We need a contrasting cover for the upper back of a toy robot, 200,000 a year. It's for looks, but it must stay on when the toy falls 850 mm.

Measure x from the middle, z from the floor and d backward from the shell's parting plane. The shell's half width and depth are 39.6 and 27.3 at z 145, 37.4 and 27.9 at z 160, 35 and 25.3 at z 174, and 29.5 and 16.7 at z 186, with rounded sections between. A raised battery frame fills x ±24.9 up to z 181.9; its door must stay free.

The shell has 2.6 mm holes at x ±30, z 150. Two of its screws, at x ±29.4, z 159.5, sit in bores about 5.7 mm wide at the surface and are driven from behind after your part is on. The shoulders turn beside it: stay out of the first 10 mm of d between z 161 and 182. Round each shoulder's axis, at d 0 and z 176, the shell has a fixed collar of 9.4 mm radius that stands out to x ±36.7; clear that too.

The cover has to follow a doubly curved shell and go round the battery frame, so I mould it in ABS, coloured through, and cement it on.

It is 1.1 mm thick and lies 0.1 mm off the shell, which is the room for cement. Its outline is an upside-down U: one strip on each side beyond x 25, joined by a bar about 4 mm high above the frame. One piece is quicker to place than two.

Two 2.4 mm pegs enter the shell's 2.6 mm holes and reach 2.4 mm below its surface, so they set the position while the cement dries. Holes about 6 mm wide leave the two screws within reach of a driver. The sides are cut away where the shoulders turn. The mould parts along the curved surface itself, and the edges have draft, so no side cores are needed.

The part in CadQuery (millimetres):

```python
"""Back plate, drawn with the shell's parting plane on XY: Y is the height z from the floor, and Z is the depth d."""

import math
import cadquery as cq

TRIM = 1.1  # plates that lie on a shell
CEMENT = 0.1  # bond line under them
PEG_D = 2.4
CHEST_ROWS = [(87, 8, 6, 2.2), (88.5, 13, 12.5, 2.2), (92, 17, 18.5, 2.2), (100, 20.5, 23.5, 2.2), (108, 24, 24.6, 2.2), (116, 28.8, 24.6, 2.3), (123, 30.4, 24.8, 2.5),
              (129, 33.8, 26.8, 2.7), (135, 36.8, 29, 2.9), (145, 39.6, 31, 3), (153, 39.6, 31.8, 3), (160, 37.4, 31.7, 3.4), (166, 35.4, 31, 4), (174, 35, 28.8, 3.5), (181, 33.4, 24, 2.9),
              (186, 29.5, 19, 2.6), (189, 23.5, 16.2, 2.3), (191, 18.5, 15.2, 2.1), (192.7, 16.5, 14.8, 2.1)]
BACK_DEPTH = 0.88  # the back is this much of the chest's depth
TORSO_SCREWS = [(29.4, 159.5), (-29.4, 159.5)]  # the shell's screws: x, z
BACK_PLATE = [(0, 182.8), (25, 182.8), (25, 145.4), (46, 146), (46, 195), (20.5, 195), (20.5, 189), (14, 187.2), (0, 187.2)]
ARM_HOLE = [(-6, 154), (8, 155), (12.4, 161), (10.4, 182), (6.6, 189), (-6, 190)]  # left free in the plates
BACK_PLATE_PEGS = [(30, 150), (-30, 150)]


def tan(degrees):
    return math.tan(math.radians(degrees))


def both_sides(half):
    """A symmetric outline from its half on +x."""
    return [p for p in half if p[0]] + [(-x, y) for x, y in half[::-1] if x]


def inset(points, by):
    """An outline moved inward."""
    turn = math.copysign(1, sum(a[0] * b[1] - a[1] * b[0] for a, b in zip(points, points[1:] + points[:1])))
    out = []
    for a, b, c in zip(points[-1:] + points[:-1], points, points[1:] + points[:1]):
        u, v = (cq.Vector(*b) - cq.Vector(*a)).normalized(), (cq.Vector(*c) - cq.Vector(*b)).normalized()
        way = (u + v) * (turn * by / (1 + u.dot(v)))
        out.append((b[0] - way.y, b[1] + way.x))
    return out


def rounded(points, r):
    """An outline with corners of radius r."""
    return cq.Sketch().polygon(points + points[:1]).vertices().fillet(r).reset()


def prism(points, height, draft, r):
    """An outline on XY, with corners of radius r, that narrows by the draft on its way up."""
    top = rounded(inset(points, height * tan(draft)), r).moved(cq.Location(cq.Vector(0, 0, height)))
    return cq.Workplane("XY").placeSketch(rounded(points, r), top).loft(ruled=True)


def post(at, d, z0, z1, draft):
    """A round post or hole, d across at z0, that widens by the draft on its way to z1."""
    length = z1 - z0
    return cq.Solid.makeCone(d / 2, d / 2 + length * tan(draft), length, cq.Vector(*at, z0))


def even(rows, count):
    """Rows at even steps, on curves that pass through the given ones and never overshoot them."""
    steps = [math.hypot(b[0] - a[0], max(abs(v - u) for u, v in zip(a[1:3], b[1:3]))) for a, b in zip(rows, rows[1:])]
    rates = [[(v - u) / h for u, v in zip(a, b)] for a, b, h in zip(rows, rows[1:], steps)]
    slopes = [rates[0], *([2 * p * q / (p + q) if p * q > 0 else 0 for p, q in zip(a, b)] for a, b in zip(rates, rates[1:])), rates[-1]]
    run, out = [0], []
    for step in steps:
        run.append(run[-1] + step)
    for i in range(count):
        s = i * run[-1] / (count - 1)
        k = min(sum(r <= s for r in run), len(steps)) - 1
        t, h = (s - run[k]) / steps[k], steps[k]
        out.append([(1 + 2 * t) * (1 - t) ** 2 * a + t * (1 - t) ** 2 * h * p + t * t * (3 - 2 * t) * b + t * t * (t - 1) * h * q
                    for a, b, p, q in zip(rows[k], rows[k + 1], slopes[k], slopes[k + 1])])
    return out


def handle(fullness):
    """The handle of the cubic that draws a quarter of that fullness."""
    return (2 ** (-1 / fullness) - 0.5) / 0.375


def hull(rows, lift=0.0, count=12):
    """Half a smooth body along Y, through rows (y, half width, depth, fullness), from just under XY upward.
    It lies lift outside that skin. Its sides and both ends have draft."""
    rows = even(rows, count)
    sections = []
    for k, (y, half, depth, fullness) in enumerate(rows):
        a, b = rows[max(k - 1, 0)], rows[min(k + 1, count - 1)]
        side, top = ((b[i] - a[i]) / (b[0] - a[0]) for i in (1, 2))
        if k == 0:
            height = y - lift
        elif k == count - 1:
            height = y + lift
        else:
            height = y - lift * math.sin(math.atan((2 * side + top) / 3))
        half += lift * math.hypot(1, side) + side * (height - y)
        depth += lift * math.hypot(1, top) + top * (height - y)
        full = handle(fullness)
        rise = full * depth
        shoulder = half - tan(1.2) * (rise + 1) * math.hypot(1, side)
        tilt = tan(0.8) * (1 - 2 * k / (count - 1))

        def place(x, z):
            return cq.Vector(x, height + tilt * z, z)

        start, crown, end = place(-half, -1), place(0, depth), place(half, -1)
        tangents = [(place(-shoulder, rise) - start) * 3, cq.Vector(3 * shoulder * full, 0, 0), (end - place(shoulder, rise)) * 3]
        arch = cq.Edge.makeSpline([start, crown, end], tangents=tangents, parameters=[0, 1, 2], scale=False)
        sections.append(cq.Wire.assembleEdges([arch, cq.Edge.makeLine(end, start)]))
    return cq.Solid.makeLoft(sections)


def depth_at(body, x, y):
    """How high a body stands over a place."""
    line = cq.Edge.makeLine(cq.Vector(x, y, 0), cq.Vector(x, y, 60))
    return max(v.Z for v in line.intersect(body).Vertices())


def back_skin(lift):
    return hull([(y, half, depth * BACK_DEPTH, fullness) for y, half, depth, fullness in CHEST_ROWS], lift, 26)


# the space under the plate, less the pegs that reach into the shell
skin = back_skin(0)
under = cq.Workplane(obj=back_skin(CEMENT))
for x, y in BACK_PLATE_PEGS:
    under = under.cut(post((x, y), PEG_D, depth_at(skin, x, y) - 2.4, 45, 0.5))

# a plate that lies on the skin, trimmed to its outline
plate = (
    cq.Workplane(obj=back_skin(CEMENT + TRIM))
    .intersect(prism(both_sides(BACK_PLATE), 32, 0.7, 0.8))
    .cut(under)
)

arm_hole = (
    cq.Workplane("YZ", origin=(20, 0, 0))
    .placeSketch(rounded([(z, y) for y, z in ARM_HOLE], 4))
    .extrude(40)
    .intersect(cq.Workplane("XY", origin=(48.4, 170, -1)).rect(43.2, 60).extrude(21, taper=4))
)
plate = plate.cut(arm_hole).cut(arm_hole.mirror("YZ"))

for screw in TORSO_SCREWS:
    plate = plate.cut(post(screw, 5.6, 10, 40, 1))

result = plate
```
